- Purpose: carry a motor's shaft through the wall of a dry box under water, keep the water out, and lead the motor's heat into it (about 20 W from the hottest).
- Datum: the motor's flange face and shaft axis.
- Motor: pilot 19 mm × 3 mm; four M4 threads on a 70 mm circle; shaft 8 or 10 mm. One design serves both.
- Seals: two lip seals, 22 mm outside, 6 mm long each, in line.
- Box wall: flat inside, 3.2 or 4.5 mm thick, with a 32.15 mm hole. Outside it a lock nut M32 × 1.5, 4 mm high.
- O-ring against the wall's inner face: 36 × 2 mm.
- Ribs in the box, about 60 mm apart, can stop rotation; peak torque 6 N m.
- Pressure 0.5 bar, chlorinated water.
- Quantity: 18,000 a year.

Heat and sealing decide the material: brass conducts well, takes a clean seal bore and threads easily. Chlorinated water decides the grade: common forging brass such as CW617N loses its zinc in it and turns porous, which would in time let water past the seals' seat and the O-ring. So the piece must be of a dezincification-resistant brass such as CW602N, annealed after forging. Cut from 60 mm square bar, 22 mm long, a piece would start as 79 cm³ and end at about 23 cm³. At 18,000 a year a hot forging pays, with only the working faces machined.

A 60 mm square flange, 5 mm thick, fits between the ribs, so torque never reaches the nut. The 32 mm neck carries the thread.

The bore is 19 mm for the motor's pilot, then 22 mm for both seals. Neck, thread and both bores are turned in one chucking, which keeps the seals true to the shaft.

The O-ring's groove is 1.5 mm deep, a 25 % squeeze on the 2 mm cord. Four countersunk holes at ±24.75 mm sink the motor screws just below the face, so the flange lies flat on the wall and no screw passes through it.

The part in OpenSCAD (millimetres):

```openscad
// Seal housing.
// The nose of each motor: it holds two seals true to the motor's pilot, passes the box's wall,
// and leads the motor's heat out into the water at about 0.8 K/W.

$fn = 96;

SEAT_D = 22;  // for pressure lip seals of 22 mm, and the motors' pilots
SEAT_HOLE = 19;
SEAL_W = 6;
HOUSING_T = 5;
HOUSING_L = 22;
HOUSING_DRAFT = 3;
NECK_D = 32;
SEAT_FLOOR = HOUSING_L - 2 * SEAL_W - 0.5;
O_RING_D = 36;
O_GROOVE_W = 2.7;
O_GROOVE_H = 1.5;
SCREW_HOLE = 4.3;
SINK_D = 9.3;
GEAR_SQUARE = 60;
GEAR_BOLT = 70 / 2 * sqrt(0.5);  // the flanges of all three motors: 4 x M4 on PCD 70
CORNER_R = 5;
eps = 0.01;

module flange() {
    c = GEAR_SQUARE / 2 - CORNER_R;
    hull()
        for (x = [-c, c], y = [-c, c])
            translate([x, y, 0])
                cylinder(h = HOUSING_T, r1 = CORNER_R, r2 = CORNER_R - HOUSING_T * tan(HOUSING_DRAFT));
}

module neck() {
    r = NECK_D / 2;
    rotate_extrude()
        polygon([
            [0, HOUSING_T - eps], [r, HOUSING_T - eps],
            [r, HOUSING_L - 1.2], [r - 1.2, HOUSING_L], [0, HOUSING_L]
        ]);
}

module seat() {
    r = SEAT_D / 2;
    hole = SEAT_HOLE / 2;
    rotate_extrude()
        polygon([
            [0, -eps], [hole + 0.5, -eps], [hole + 0.5, 0], [hole, 0.5],
            [hole, SEAT_FLOOR], [r, SEAT_FLOOR],
            [r, HOUSING_L - 1], [r + 0.35, HOUSING_L],
            [r + 0.35, HOUSING_L + eps], [0, HOUSING_L + eps]
        ]);
}

module o_groove() {
    translate([0, 0, HOUSING_T - O_GROOVE_H])
        linear_extrude(O_GROOVE_H + eps)
            difference() {
                circle(r = O_RING_D / 2 + O_GROOVE_W);
                circle(d = O_RING_D);
            }
}

module screw_hole() {
    sink_h = (SINK_D - SCREW_HOLE) / 2;
    translate([0, 0, -eps])
        cylinder(h = HOUSING_T, d = SCREW_HOLE);
    translate([0, 0, HOUSING_T - sink_h])
        cylinder(h = sink_h + eps, r1 = SCREW_HOLE / 2, r2 = SINK_D / 2 + eps);
}

module seal_housing() {
    difference() {
        union() {
            flange();
            difference() {
                neck();
                o_groove();
            }
        }
        seat();
        o_groove();
        for (x = [-GEAR_BOLT, GEAR_BOLT], y = [-GEAR_BOLT, GEAR_BOLT])
            translate([x, y, 0])
                screw_hole();
    }
}

seal_housing();
```
